Two inductive switches, M8 x 1 and 30 mm long with a range of 2 mm, have to watch a lift's guide sleeve at the two ends of its travel. The job is to hold them, one set in each of 24 vehicles a year. The sleeve is 25 mm across and upright. The switches point at its axis from the side, 41 and 65 mm above the floor plate, with their tips 1 mm from it. Each is set and locked by nuts 13 across flats. The lifting frame comes down to 86 mm above the plate. Switches are fitted on the bench, so the fixing screws must be reachable afterwards. Loads are negligible.

With no load to speak of, a laser-cut strip of 3 mm 5052 aluminium with one bend is enough. It is 24 mm wide, which covers the locking nuts.

The leg stands 81 mm high, 5 below the lifting frame at its lowest. Two 8.5 mm holes, 41 and 65 mm up, take the switches. The 24 mm between them leaves room to turn a spanner on each nut. The leg's face stands 26 mm from the sleeve's axis, and the nuts set the 1 mm gap.

The foot is 30 mm long and runs away from the sleeve, under the switches. Its two 4.5 mm screw holes lie 23 mm back. The switches' tails end 17.5 mm back, so a key comes straight down past them with both switches fitted. The lifting frame covers the screws, so they are tightened before it goes on.

The model, in build123d:

```python
"""Switch bracket."""

from build123d import *

CLEAR = {3: 3.4, 4: 4.5, 5: 5.5, 6: 6.6, 8: 9, 10: 11}
SHEET_T, SHEET_R = 3, 4  # the sheet's thickness and its inner bend radius
BASE_Z = 35
BASE_T = 12
BASE_TOP = BASE_Z + BASE_T
LIMIT_Z = (88, 112)
LIMIT_HOLE = 8.5
LIMIT_BRACKET_W, LIMIT_BRACKET_FOOT, LIMIT_BRACKET_H, LIMIT_HOLES = 24, 30, 81, [(x, -23) for x in (-6, 6)]


def outline(points, plane=Plane.XY):
    """A polygon; a corner's third value is its radius."""
    with BuildSketch(plane) as sketch:
        Polygon(*[p[:2] for p in points], align=None)
        for x, y, radius in [p for p in points if len(p) == 3]:
            fillet(sketch.vertices().sort_by_distance((x, y, 0))[0], radius)
    return sketch.sketch


def rounds(points, d, z0, z1, mode=Mode.ADD):
    with Locations(*[(x, y, (z0 + z1) / 2) for x, y in points]):
        Cylinder(d / 2, abs(z1 - z0), mode=mode)


def holes(points, d, z0, z1):
    rounds(points, d, z0, z1, Mode.SUBTRACT)


def angle_section(foot, leg):
    """A bent L with its outer corner at the origin, the foot along -x and the leg along +y."""
    return [(0, 0, SHEET_R + SHEET_T), (0, leg), (-SHEET_T, leg), (-SHEET_T, SHEET_T, SHEET_R), (-foot, SHEET_T), (-foot, 0)]


with BuildPart() as bracket:
    extrude(outline(angle_section(LIMIT_BRACKET_FOOT, LIMIT_BRACKET_H), Plane.YZ), LIMIT_BRACKET_W / 2, both=True)
    holes(LIMIT_HOLES, CLEAR[4], 0, SHEET_T)
    with Locations(*[(0, 0, z - BASE_TOP) for z in LIMIT_Z]):
        Cylinder(LIMIT_HOLE / 2, 2 * SHEET_T, rotation=(90, 0, 0), mode=Mode.SUBTRACT)

result = bracket.part
```
